Please design the clockwise propeller, seen from above, for a toy quadcopter that uses two of them: 400,000 a year.

It goes straight onto a coreless motor. Datum is the motor can's top face. The shaft is 1.0 mm across and ends 5.5 mm above it. Two claws that hold the can reach 1 mm above the face, and nothing may rub on them. There is no room for a screw or clip, so the fit on the shaft is all that holds the propeller.

Each must lift 22 g at about 32,000 rpm, with no more than 1.15 mN m from the motor. It turns in a 58 mm hole in the foam body. Children will fly it into furniture, and parents will pull it off and press on a new one.

Blades that hit furniture should bend, so I choose polypropylene, injection moulded in one piece with the hub.

The diameter is 47 mm, which leaves over 5 mm to the foam. Two blades of 21 mm pitch should take 1.13 mN m for the 22 g, to be confirmed on a thrust stand. The chord is widest, 8.2 mm, at 16 mm radius. Toward the hub the blade angle stops at 27 degrees. Thickness falls from 1.2 mm at the root to 0.8 mm at the tip.

The hub is 4.2 mm across and 4.5 mm high. Its underside stands 2 mm above the can, so it clears the claws by 1 mm, and the shaft enters 3.5 mm. The bore is 0.95 mm, held to 0.03 either way, for 0.02 to 0.08 mm of grip. A short cone at its mouth leads the shaft in.

The other two rotors take the mirror image, which fits the same shaft but pushes down when it turns clockwise. Without a mark, nothing on the part would tell a parent which is which. So both blades carry a raised A on their upper face, 2.5 mm tall and 0.2 mm proud, and I ask the designer of the mirror image for a B of the same size in the same place. A parent matches the letter to the propeller that comes off, or to the one on the rotor opposite.

The A stands at 8 mm radius, where the blade is slow. At a drag coefficient of 1 the two letters take about 0.003 mN m there, which leaves the sum at 1.13. At the widest chord they would take 0.026, and 1.156 is over the motor's 1.15.

The part in CadQuery (millimetres):

```python
"""Propeller A. The hub's top is the origin, 6.5 mm above the motor can's top face."""

import math
import cadquery as cq

SHAFT_L = 5.5
MOTOR_DROP = 6.5                                             # from the hub's top to the can's face
HUB_D, HUB_H, HUB_BORE = 4.2, 4.5, 0.95                      # 0.02 to 0.08 tight on the shaft as moulded
PROP_D, PROP_PITCH = 47, 21                                  # the pitch suits the motor's 1.15 mN m
BLADE = [(1.4, 2.4), (4, 3.9), (7, 5.7), (10, 7.1), (13, 8), (16, 8.2), (19, 7.7), (21.3, 6.4), (22.8, 4.3), (PROP_D / 2, 1.8)]   # radius, chord in plan
BLADE_Z, BLADE_EDGE, BLADE_T, BLADE_STEEPEST = -2.3, 0.45, 0.95, 27
LETTER_R, LETTER_H = 8, 0.2                                  # radius of its middle, where drag costs little; rise along the axis
LETTER = [(-1.2, -1.25), (-0.7, -1.25), (-0.5, -0.7), (0.5, -0.7), (0.7, -1.25), (1.2, -1.25), (0.25, 1.25), (-0.25, 1.25)]      # an A
LETTER_EYE = [(-0.32, -0.25), (0.32, -0.25), (0, 0.6)]


def slope(degrees):
    return math.tan(math.radians(degrees))


def blade_chord(r, chord, sense):
    """Plan half width and rise of the chord at radius r; the leading edge is the high one."""
    return chord / 2, sense * min(PROP_PITCH / (2 * math.pi * r), slope(BLADE_STEEPEST))


def blade(sense):
    sections = []
    for r, chord in BLADE:
        half, rise = blade_chord(r, chord, sense)
        thick = max(BLADE_T + 0.02 * (16 - r), 0.75)
        point = lambda y, z: cq.Vector(r, y, BLADE_Z + y * rise + z)
        a, b, c, d = point(-half, BLADE_EDGE / 2), point(half, BLADE_EDGE / 2), point(half, -BLADE_EDGE / 2), point(-half, -BLADE_EDGE / 2)
        back = cq.Edge.makeSpline([a, point(0, thick - BLADE_EDGE / 2), b], parameters=[0, 1, 2])
        sections.append(cq.Wire.assembleEdges([back, cq.Edge.makeLine(b, c), cq.Edge.makeLine(c, d), cq.Edge.makeLine(d, a)]))
    return cq.Workplane(obj=cq.Solid.makeLoft(sections))


def letter(sense):
    """The raised A of one blade: its outline, cut from a blade that lies so much higher."""
    return (
        cq.Workplane("XY", origin=(LETTER_R, 0, 0))
        .polyline(LETTER).close()
        .polyline(LETTER_EYE).close()
        .extrude(HUB_H, both=True)
        .intersect(blade(sense).translate((0, 0, LETTER_H)))
    )


sense = -1
raised_a = letter(sense)

part = cq.Workplane("XY").circle(HUB_D / 2).extrude(-HUB_H).edges("%CIRCLE").fillet(0.4)
for angle in (0, 180):
    part = part.union(blade(sense).rotate((0, 0, 0), (0, 0, 1), angle))
    part = part.union(raised_a.rotate((0, 0, 0), (0, 0, 1), angle))     # on both blades, which keeps the balance

# the ring round the gate pip
part = part.cut(cq.Workplane("XY").circle(1.3).circle(0.6).extrude(-0.25))

bore = cq.Workplane("XY", origin=(0, 0, -HUB_H)).circle(HUB_BORE / 2).extrude(SHAFT_L - MOTOR_DROP + 0.3 + HUB_H)
lead_in_r = (HUB_BORE + 0.5) / 2
lead_in = cq.Solid.makeCone(lead_in_r, lead_in_r - 0.4 * slope(35), 0.4, cq.Vector(0, 0, -HUB_H), cq.Vector(0, 0, 1))

result = part.cut(bore).cut(cq.Workplane(obj=lead_in))
```
